Background: this toothed wheel moves a carriage along a fixed rack. It sits on a hub at the front of a servo gear unit.

Requirements:
- Rack: straight teeth, module 2.5, 20 degrees, 25 mm wide. One turn moves the carriage 314 mm.
- Peak force 2.6 kN along the rack (130 N m), in both directions, at up to 140 rpm.
- Hub: a spigot 42.04 mm across and 19.5 mm long, in front of a shoulder 70 mm across. A square-ended key 12 mm wide and 16 mm long stands 3 mm out of the spigot.
- A disc 49.6 mm across and 8 mm thick presses the wheel against the shoulder. It must not stand out in front.
- The rack's near edge is 1.5 mm in front of the hub's shoulder.
- Open to dust, greased; an oven for 160 C is at hand.
- 3,000 a year.

A travel of 314 mm a turn means a 100 mm pitch circle, so 40 teeth. The face is 28 mm wide and overlaps the rack by 1.5 mm on each side. At peak, 2,600 / (25 x 2.5) = 42 MPa; with a form and notch factor of about 4 the tooth root sees some 170 MPa. C45 carries that, and induction hardening protects the flanks from wear in the dust.

The blank is turned, broached and hobbed, then ground in its bore. The 42 mm bore is 0.04 mm smaller than the spigot. At 160 C it grows by about 0.07 mm and slides on. Once cold, the fit alone holds at least 300 N m, and the key backs it up.

A recess 50.4 mm across and 8 mm deep sinks the disc flush. Its floor lies 20 mm from the back face, 0.5 mm beyond the spigot's end, so the disc presses on the pinion and not on the hub. The keyway, 3.3 mm deep, stays within the recess.

CAD program (CadQuery, mm):

```python
"""Rack pinion.

z = 0 is the front face, with the disc's recess; z runs back to the hub's shoulder at z = 28.
The stations (the gear's x, HUB_X and the ends of the bores) count from a plane 21.5 behind that shoulder, and are negative in front of it.
"""

import math
import cadquery as cq

LEAD = 0.5  # lead-in chamfer

# DIN 6885 B, with square ends
KEY_WIDTH = 12
KEY_HUB_DEPTH = 3.3

# for a straight rack of module 2.5, 20 degrees
MODULE = 2.5
TEETH = 40
GEAR_X = -49.5
GEAR_WIDTH = 28
BACKLASH = 0.08

DISC_THICK = 8
DISC_RECESS = 50.4
HUB_X = GEAR_X + GEAR_WIDTH
HUB_SPIGOT_D = 42


def polar(radius, angle):
    return radius * math.cos(math.radians(angle)), radius * math.sin(math.radians(angle))


def turned(outline):
    """A closed outline of (radius, z), revolved."""
    return cq.Workplane("XZ").polyline(outline).close().revolve(360, (0, 0, 0), (0, 1, 0))


def stepped(start, steps, inside=False):
    """(radius, z) along a shaft or bore of steps (diameter, end station), with a lead-in on each edge that stands out; a step under 1 is all lead-in."""
    way, points, z = -1 if inside else 1, [], 0
    sizes = [None, *(d for d, _ in steps), None]
    for before, (d, end), after in zip(sizes, steps, sizes[2:]):
        first, last = (LEAD if other is None or way * (d - other) >= 2 else max(way * (d - other) / 2, 0) for other in (before, after))
        points += [(d / 2 - way * first, z), (d / 2, z + first)] if first else [(d / 2, z)]
        z = end - start
        points += [(d / 2, z - last), (d / 2 - way * last, z)] if last else [(d / 2, z)]
    return [point for point, before in zip(points, [(0, 0), *points]) if math.dist(point, before) > 1e-6]


def keyway(bore_d, length):
    """The broached keyway in a hub, on its +X side."""
    return cq.Workplane("XY").box(bore_d / 2 + KEY_HUB_DEPTH, KEY_WIDTH, length, centered=(False, True, False))


def tooth_section():
    """Involute teeth, 20 degrees, in the transverse plane; one tooth stands on +X."""
    pitch = MODULE * TEETH / 2
    tip = pitch + MODULE
    root = tip - 2.25 * MODULE
    pressure = math.radians(20)
    base, step = pitch * math.cos(pressure), 360 / TEETH
    involute = lambda angle: math.tan(angle) - angle
    at_pitch = math.pi / 2 / TEETH - BACKLASH / 2 / pitch
    half = lambda r: math.degrees(at_pitch + involute(pressure) - involute(math.acos(min(base / r, 1))))
    flank = [(r, half(r)) for r in (root + (tip - root) * k / 6 for k in range(7))]
    section = cq.Workplane("XY").moveTo(*polar(root, -half(root)))
    for k in range(TEETH):
        turn = k * step
        section = (
            section.spline([polar(r, turn - a) for r, a in flank[1:]], includeCurrent=True)
            .threePointArc(polar(tip, turn), polar(tip, turn + half(tip)))
            .spline([polar(r, turn + a) for r, a in reversed(flank[:-1])], includeCurrent=True)
            .threePointArc(polar(root, turn + step / 2), polar(root, turn + step - half(root)))
        )
    return section.close()


PINION_BORES = [(DISC_RECESS, GEAR_X + DISC_THICK), (HUB_SPIGOT_D, HUB_X)]

pinion = (
    tooth_section()
    .extrude(GEAR_WIDTH)
    .cut(turned([(0, 0), *stepped(GEAR_X, PINION_BORES, True), (0, GEAR_WIDTH)]))
    .cut(keyway(HUB_SPIGOT_D, GEAR_WIDTH))
)

result = pinion
```
